The user fills and empties the pipette by pushing this part up and down with the thumb. It has to join a rack inside the body, from outside, once the rack is in place. Heights are from the lower end of the body's slot, with the rack in its empty position.
- **Slot:** 11 mm wide, 60 mm long.
- **Rack:** 2.2 mm thick, its outer face 3.4 mm behind the body's front. It has two pockets from +0.4 to +8.6 mm, each from 2.4 to 4.55 mm off the middle, with 1.8 mm free behind.
- **Travel:** 50 mm up. Downward, this part must meet the slot's end after 0.5 mm.

Thumb force is up to 30 N, normally 4.5 N, gloved and sometimes wet. It must not rub on the body. 15,000 a year.

It goes on from outside, after the rack, so it snaps on. Two hooks, 1.3 mm thick and 8 mm high, pass through the slot into the rack's pockets and catch behind it with 0.5 mm barbs. Bending each by 0.45 mm over 5.9 mm strains it by 1.5 × 1.3 × 0.45 / 5.9² = 2.5%, which acetal stands. The hooks begin at +0.5 mm and form the lower stop. At 30 N they press on the rack with 30 / (2 × 1.3 × 2.2) = 5.2 MPa.

The thumb pushes in front of the rack and would cock the part. A rib between the hooks seats on the rack's outer face and prevents that, while the back stays 0.3 mm clear of the body.

The thumb face, 13.5 × 23 mm, sweeps out into a lip at the top and has eight fine ridges for wet gloves. The back is hollow, to keep the walls even.

The model, in CadQuery:

```python
"""Filling slider, in its empty position.

Z = 93 is the lower end of the body's slot, Y = -17 the body's front; -Y points to the thumb.
"""

import cadquery as cq

GRIP = (12.5, 17, 6, 14, 12.5)
SLIDER_SLOT = (93, 153)
OVERTRAVEL = 0.5
RACK_BACK = -13.6
RACK_FACE = -11.4
SLIDER_W, SLIDER_Z, SLIDER_TOP, SLIDER_FACE, SLIDER_LIP = 13.5, 79, 102, -21, -26
HOOK_X, HOOK_T, HOOK_H, BARB, SLIDER_BACK = 3.2, 1.3, 8, 0.5, -GRIP[1] - 0.3
HOOK_Z = SLIDER_SLOT[0] + OVERTRAVEL + HOOK_H / 2


def block(x, y, z):
    """A box between limits; a single number is a width about the axis."""
    spans = [v if isinstance(v, tuple) else (-v / 2, v / 2) for v in (x, y, z)]
    centre = tuple(sum(s) / 2 for s in spans)
    return cq.Workplane("XY", origin=centre).box(*(abs(b - a) for a, b in spans))


back, outer, catch = SLIDER_BACK, HOOK_X + HOOK_T, RACK_FACE + 0.03
plan = cq.Sketch().rect(SLIDER_W, SLIDER_TOP - SLIDER_Z).vertices("<Y").fillet(4).reset()
slider = (
    cq.Workplane("XZ", origin=(0, back, (SLIDER_Z + SLIDER_TOP) / 2))
    .placeSketch(plan)
    .extrude(back - SLIDER_LIP, taper=1.5)
)

# Thumb face, sweeping up into the lip
scoop = (
    cq.Workplane("YZ")
    .polyline([
        (SLIDER_FACE, SLIDER_Z - 1),
        (SLIDER_FACE, SLIDER_TOP - 6),
        (SLIDER_LIP - 1, SLIDER_TOP - 2.8),
        (SLIDER_LIP - 1, SLIDER_Z - 1),
    ])
    .close()
    .extrude(SLIDER_W, both=True)
    .edges("|X").edges(">Y").edges(">Z")
    .fillet(5)
)
slider = (
    slider.cut(scoop)
    .edges()
    .filter(
        lambda e: e.BoundingBox().ymax < back - 1
        and (abs(e.Center().x) > 1 or not SLIDER_Z + 1 < e.Center().z < SLIDER_TOP - 4)
    )
    .fillet(0.7)
)
ridges = (
    cq.Workplane("YZ")
    .pushPoints([(SLIDER_FACE, SLIDER_Z + 2.2 + 1.7 * i) for i in range(8)])
    .circle(0.4)
    .extrude(4.5, both=True)
)
slider = slider.union(ridges)
slider = slider.cut(block(2 * HOOK_X, (SLIDER_FACE + 1.8, back), (SLIDER_Z + 2.5, SLIDER_TOP - 1.8)))

# A rib seats it on the rack, clear of the body, so that the thumb cannot cock it
slider = slider.union(block(1.6, (SLIDER_FACE + 1, RACK_BACK), (HOOK_Z - HOOK_H / 2, HOOK_Z + HOOK_H / 2)))

# Two snap hooks, which also land on the slot's end
hook = (
    cq.Workplane("XY", origin=(0, 0, HOOK_Z))
    .polyline([
        (HOOK_X, back),
        (outer, back),
        (outer, catch),
        (outer + BARB, catch),
        (outer + BARB, catch + 0.2),
        (outer - 0.2, catch + 1.2),
        (HOOK_X + 0.1, catch + 1.2),
    ])
    .close()
    .extrude(HOOK_H / 2, both=True)
)
slider = slider.union(hook).union(hook.mirror("YZ"))

result = slider
```
